This plate bridges the two bed bars of a 20 t workshop press and carries screwed support pins, on which a casting rests while its bearing is pressed out. Heights are from the underside.

- Bed bars: up to 135 mm apart, running across the plate's length.
- Load: 196 kN through three pins, at worst all at mid-span.
- Pins: M16 x 2, at least 24 mm deep. They must set over 14 mm even above a bar, and their feet may pass below the plate between the bars.
- Pin positions: spread over at least 130 x 120 mm. Each locked pin has a 30 mm washer. A separate clamped arm, held by an M16 bolt reaching 34 mm in, serves spots between.
- Ends: 245 mm apart, each taking a 195 mm long stop strip on three M6 screws, 70 mm apart and 10 mm up, entering 13.4 mm.
- Mass: at most 5.2 kg. Oil, grit and damp.
- 2,000 a year, by a shop whose vises open to 150 mm.

Bending at mid-span sets the thickness. The moment is 196,000 x 135 / 4 = 6.6 million N mm. Four 16 mm holes in a row leave 131 mm of the 195 mm width, so 40 mm of 6061-T6 sees about 190 MPa against 240 MPa yield. It weighs 4.6 kg; steel of equal margin would be more than twice as heavy.

The 40 mm also gives pins 16 mm of setting above a bar, from 24 mm deep to flush.

The main grid is five by four seats at 37.5 x 46 mm, so 30 mm washers fit side by side. Six staggered seats add positions toward one corner, but lie too close to their neighbours for two washers. All seats run through, which lets grit out, and are countersunk at both faces.

The end holes are blind, with 16 mm of thread in 20 mm of depth.

The plate is too wide for the vises, so it is held by vacuum and milled from both sides. The seats are opened and tapped in a jig, and the plate is anodised.

The part in CadQuery (millimetres):

```python
"""Base plate."""

import cadquery as cq

THREAD_D = 16
MOUTH_D = 17.5  # 90 degree countersink of every M16 hole
SCREW_D, SCREW_PITCH = 6, 1  # M6 screws of the stop strips
BASE_L, BASE_W, BASE_T = 245, 195, 40
CORNER, EDGE = 2, 1.5  # chamfers of upright corners and of rims
COLUMNS, ROWS = 5, 4
STEP_X, STEP_Y = 37.5, 46
SCREW_STEP, SCREW_Z = 70, 10  # alike at both ends
SCREW_THREAD, SCREW_HOLE, SCREW_MOUTH = 16, 20, 6.5  # depths and countersink of the blind end holes


def seat(column, row):
    """A place on the base's grid, counted from the left and from the back."""
    return (column - (COLUMNS - 1) / 2) * STEP_X, ((ROWS - 1) / 2 - row) * STEP_Y


BASE_SEATS = [seat(c, r) for r in range(ROWS) for c in range(COLUMNS)]
BASE_SEATS += [seat(c + 0.5, r + 0.5) for r in range(ROWS - 1) for c in range(ROWS - 1 - r)]  # staggered toward one corner
SCREW_YS = (-SCREW_STEP, 0, SCREW_STEP)


def tapped_plate(length, width, thickness, seats):
    """A chamfered plate with M16 seats."""
    plate = (
        cq.Workplane("XY")
        .box(length, width, thickness, centered=(True, True, False))
        .edges("|Z")
        .chamfer(CORNER)
        .faces("|Z")
        .edges()
        .chamfer(EDGE)
        .copyWorkplane(cq.Workplane("XY", origin=(0, 0, thickness)))
        .pushPoints(seats)
        .cskHole(THREAD_D, MOUTH_D, 90)
    )
    # the seats run through, and are countersunk below
    mouth = cq.Solid.makeCone(MOUTH_D / 2, THREAD_D / 2, (MOUTH_D - THREAD_D) / 2)
    mouths = cq.Workplane("XY").pushPoints(seats).eachpoint(lambda loc: mouth.moved(loc))
    return plate.cut(mouths)


base = tapped_plate(BASE_L, BASE_W, BASE_T, BASE_SEATS)
for end in (-1, 1):
    end_plane = cq.Plane(origin=(end * BASE_L / 2, 0, SCREW_Z), xDir=(0, 1, 0), normal=(end, 0, 0))
    screws = [(y, 0) for y in SCREW_YS]
    base = (
        base.copyWorkplane(cq.Workplane(end_plane))
        .pushPoints(screws)
        .cskHole(SCREW_D, SCREW_MOUTH, 90, depth=SCREW_THREAD)
        .pushPoints(screws)
        .hole(SCREW_D - SCREW_PITCH, SCREW_HOLE)
    )

result = base
```
